- Closes the bottom of a well in a cabinet roof, in which a metal-powder feeder hangs. Live switchgear stands in the cabinet outside it, so no powder may pass.
- The well measures 240 × 250 mm inside. Its walls are 2 mm steel sheet, already joined to the roof, and end level at the bottom.
- The feeder hangs from the roof and ends 27 mm above the walls' lower edge.
- Load: at worst a full hopper's spill, about 6 kg. It is sucked out from above.
- The part is fitted from below, before the cabinet is painted.
- Needed: 40 a year.

A tight joint matters more here than strength. The floor is a flat plate of 2 mm DC01, the same sheet as the walls, so both heat alike in welding.

It could sit inside the walls and be welded from below, but then it would need a close fit. Placed under them, it needs none. At 248 × 258 mm it stands out 2 mm past the walls' outer faces all round. That ledge carries a fillet weld which is laid, and seen, from outside.

There is no hole in it: a drain would open toward the switchgear. The corners are rounded to 3 mm. Laser cutting gives the whole shape, and the plate is powder coated with the cabinet.

The model, in CadQuery:

```python
"""Well floor, drawn at its place in the machine: z is the height above the ground, and the well's walls end at z = 1085, on the plate's upper face."""

import cadquery as cq

SKIN = 2
WELL_X = (145, 385)
WELL_Y = (-380, -130)
WELL_Z = 1085

(x0, x1), (y0, y1), ledge = WELL_X, WELL_Y, 2 * SKIN

result = (
    cq.Workplane("XY", origin=((x0 + x1) / 2, (y0 + y1) / 2, WELL_Z - SKIN))
    .rect(x1 - x0 + 2 * ledge, y1 - y0 + 2 * ledge)
    .extrude(SKIN)
    .edges("|Z")
    .fillet(3)
)
```
